- A round collar between the heel band of a spur and the shank that carries its wheel. Datum: centre of the band's seat.
- Front: brazed to a flat seat 18 mm across. Beyond the seat the band curves away.
- Rear: the shank's shoulder, 11.5 mm wide and 10.5 mm high with well-rounded corners, bears 4.5 mm behind the seat.
- A 6.9 mm square tenon passes through the centre and is brazed in.
- Load: 8.1 N·m of sideways bending at the seat.
- Seen beside a 32 mm wheel, it should look a match for it in size. Silver-coloured; rain and sweat.
- 200 a year.

Bending passes through the middle of this piece, so the middle is solid: 4.5 mm thick between shoulder and seat, with a 12.5 mm hub that covers the shank's rounded end all round. The full 18 mm seat is kept flat for the braze. Over that disc 8.1 N·m makes only about 14 MPa.

Outside the seat the collar carries nothing and is there to be seen. It is a dished web, about 1.7 mm at its thinnest, that ends in a 3 mm beaded rim, 31 mm across.

I cast it in phosphor bronze by the lost-wax process, with the die parting on the rim and the gate on the hidden seat. The 7 mm square hole is drilled and broached, which leaves 0.05 mm a side for the braze. It is silver-plated once it is joined to its neighbours.

The part in OpenSCAD (millimetres):

```openscad
// Collar.

$fn = 96;

SEAT_D = 18;
SEAT_X = -0.5;
COLLAR_D = 31;
COLLAR_RIM = 3;
COLLAR_RIM_X = -2.4;
COVE_R = 1.5;
ROOT_X = -5;
HUB_D = 12.5;
TENON = 7;

// Points of an arc from angle a0 to a1, without its first point.
function arc(centre, r, a0, a1) =
    let (n = ceil(abs(a1 - a0) / 360 * $fn))
    [for (i = [1:n]) let (a = a0 + (a1 - a0) * i / n) centre + r * [cos(a), sin(a)]];

// A dished disc with a beaded rim and a hub that runs into the shank; z points toward the toe,
// and the origin lies 0.5 mm in front of the seat's centre.
module collar_casting() {
    rim_r = (COLLAR_D - COLLAR_RIM) / 2;
    bead_r = COLLAR_RIM / 2;
    bead = [rim_r, COLLAR_RIM_X];
    cove = bead - (bead_r + COVE_R) * [cos(30), sin(30)];  // centre of the cove

    // The hub's flare leaves the top of the cove level and ends at the root.
    dx = cove[0] - HUB_D / 2;
    dz = cove[1] + COVE_R - ROOT_X;
    flare_r = (dx * dx + dz * dz) / (2 * dz);
    flare = [cove[0], cove[1] + COVE_R - flare_r];

    rotate_extrude()
        polygon(concat(
            [
                [0, ROOT_X],
                [0, SEAT_X],
                [SEAT_D / 2, SEAT_X],
                [rim_r, COLLAR_RIM_X + bead_r]
            ],
            arc(bead, bead_r, 90, -150),
            arc(cove, COVE_R, 30, 90),
            arc(flare, flare_r, 90, 90 + atan2(dx, flare_r - dz))
        ));
}

difference() {
    collar_casting();
    cube([TENON, TENON, -4 * ROOT_X], center = true);
}
```
